The outer left wing of a cargo drone needs its covering. Distances run outboard from the wing joint and forward from the straight trailing edge.

- Covers the wing from the joint to a tip cap 2,580 mm outboard.
- Leading edge 855 mm forward at the joint, 595 mm at the tip. The section is about 150 mm deep at the joint and 83 mm at the tip.
- Flaperons hinge 160 mm forward. Their nose has a radius of 26 mm and swings ±20°; it must stay free.
- Nine ribs, 321 mm apart, and a rear spar 201 mm forward support it from inside.
- With the rear spar it carries the wing's twist: about 430 N m on average, with at most 1° at the tip.
- Outdoors, -20 to +40 °C. Low mass matters.
- Two a year; no moulds with a double-curved face.

Twist decides this part, so it is one piece running from the flaperon cove underneath, round the nose, to the cove on top. Bonded to the rear spar it closes a box. With the plies at 45° I estimate a stiffness of 80 kN m², so the tip turns 430 × 2.58 / 80,000 = 0.014 rad, or 0.8°.

The material is carbon cloth in epoxy on a thin foam core, 3 mm in all and 1.5 kg/m². About 3 m² weighs 4.5 kg.

For two a year I avoid a carved mould. The surface is made of long flats, each flat from root to tip, so the skin unrolls. The plies are cut flat, wrapped round a simple former and cured. Narrow flats lead round the nose at a radius of 15 mm, which the cloth can follow.

Both rear edges stop 174 mm ahead of the trailing edge, 14 mm ahead of the hinge, and leave the flaperon's nose free.

The model, in CadQuery:

```python
"""Wing skin left, where it lies in the aircraft: x runs outboard from the aircraft's middle, with the wing joint at 1590;
y runs aft, with the trailing edge at 2975; z is up, with the wing's chord at 845."""

import math
import cadquery as cq


def steps(start, end, count):
    return [start + (end - start) * k / count for k in range(count + 1)]


GLUE = 0.1
SKIN = 3
CHINE_Z = 845                                 # height of the wing's chord
DRAFT = math.tan(math.radians(3.5))
ROOT_X = 1590
TIP_X = 4170
WING_REAR = 2975                              # trailing edge
FLAP_R, FLAP_CHORD = 26, 160                  # nose radius; hinge to trailing edge
FLAP_Y = WING_REAR - FLAP_CHORD
COVE_Y = FLAP_Y - 14
FOIL = ((0.07, 0.8), (0.25, 1.09), (0.5, 0.93))      # shares of the chord and of the height
WING = [(ROOT_X, 2120, WING_REAR, 84, 60), (TIP_X, 2380, WING_REAR, 46, 34)]
LAST_PLANK = 36
SKIN_SLOPES = ((0, 3, 7, 12, 20, 34, 58), (0, 3, 7, 12, 20, 34))      # of the skin's planks ahead of its crest, on top and underneath
NOSE_R = 15
NOSE_STEP = 15
REAR_SLOPES = ((-2, -4, -6.5, -10), (-2, -5.5))      # and behind it at these, on top and underneath


def xy(line):
    return [(p.real, p.imag) for p in line]


def pairwise(items):
    return zip(items, items[1:])


def direction(angle):
    """The unit vector at an angle in radians."""
    return complex(math.cos(angle), math.sin(angle))


def fair(corners, passes=3):
    """Cuts the corners of a control polygon until it is a fair curve; both ends stay."""
    for _ in range(passes):
        cuts = [a + (b - a) * f for a, b in pairwise(corners) for f in (0.25, 0.75)]
        corners = [corners[0], *cuts[1:-1], corners[-1]]
    return corners


def along(rows, u):
    """The row at station u, on straight lines through two rows."""
    return [p + (q - p) * (u - rows[0][0]) / (rows[1][0] - rows[0][0]) for p, q in zip(*rows)]


def foil(front, rear, high):
    """One side of an aerofoil, from its nose to the flaperon's cove."""
    chord, thin = rear - front, math.copysign(1, high)
    nose = [front, complex(front + 0.42 * abs(high) * DRAFT, 0.42 * high), *(complex(front + f * chord, h * high) for f, h in FOIL)]
    knee = complex(rear - WING_REAR + COVE_Y, thin * (FLAP_R + 1 + max(abs(high) - (84 if high > 0 else 60), 0) * 0.35))
    line = [p + 1j * CHINE_Z for p in fair([*nose, knee])]
    return line if high > 0 else line[::-1]


def wing_planks(up, x):
    """For one side of the section at x, from the nose aft: each plank's outward normal and its distance."""
    slopes, rear_slopes = SKIN_SLOPES[up < 0], REAR_SLOPES[up < 0]
    _, front, rear, *highs = along(WING, x)
    line = foil(front, rear, up * highs[up < 0])
    knee = line[-1 if up > 0 else 0]
    normals = [direction(up * math.radians(90 + slope)) for slope in (*slopes[::-1], *rear_slopes)]
    planks = [(n, max((p / n).real for p in line)) for n in normals[:-1]] + [(normals[-1], (knee / normals[-1]).real)]
    bend = knee + LAST_PLANK * 1j * up * normals[-1]
    for k in range(len(planks) - 2, len(slopes) - 1, -1):
        n, reach = planks[k]
        planks[k] = n, max(reach, (bend / n).real)
        bend += LAST_PLANK * 1j * up * n
    return planks


def meeting(first, second):
    (m, a), (n, b) = first, second
    return 1j * (b * m - a * n) / (m.conjugate() * n).imag


def skin_planks(x):
    """From the cove under the wing, round the nose, to the cove on top. Each is flat from root to tip, so that the skin unrolls."""
    root, tip = ([*wing_planks(-1, u)[::-1], (-1, -front), *wing_planks(1, u)] for u, front, *_ in WING)
    return [(n, a + (b - a) * (x - ROOT_X) / (TIP_X - ROOT_X)) for (n, a), (_, b) in zip(root, tip)]


def rounding(first, second):
    """The narrow planks that lead from one plank round the nose's radius to the next."""
    (m, a), (n, b) = first, second
    centre = meeting((m, a - NOSE_R), (n, b - NOSE_R))
    turn = math.atan2((n / m).imag, (n / m).real)
    normals = [m * direction(angle) for angle in steps(0, turn, math.ceil(abs(math.degrees(turn)) / NOSE_STEP))[1:-1]]
    return [(normal, (centre / normal).real + NOSE_R) for normal in normals]


def wing_section(x, depth=0):
    main = skin_planks(x)
    planks = [main[0], *(plank for pair in pairwise(main) for plank in (*rounding(*pair), pair[1]))]
    return [meeting(*pair) for pair in pairwise([(1, COVE_Y), *((n, reach - depth) for n, reach in planks), (1, COVE_Y)])]


def skin_outline(x):
    return xy(wing_section(x) + wing_section(x, SKIN)[::-1])


def make_wing_skin_left():
    root, tip = ROOT_X + 1, TIP_X - GLUE
    return (
        cq.Workplane("YZ", origin=(root, 0, 0))
        .polyline(skin_outline(root))
        .close()
        .workplane(offset=tip - root)
        .polyline(skin_outline(tip))
        .close()
        .loft(clean=False)
    )


result = make_wing_skin_left()
```
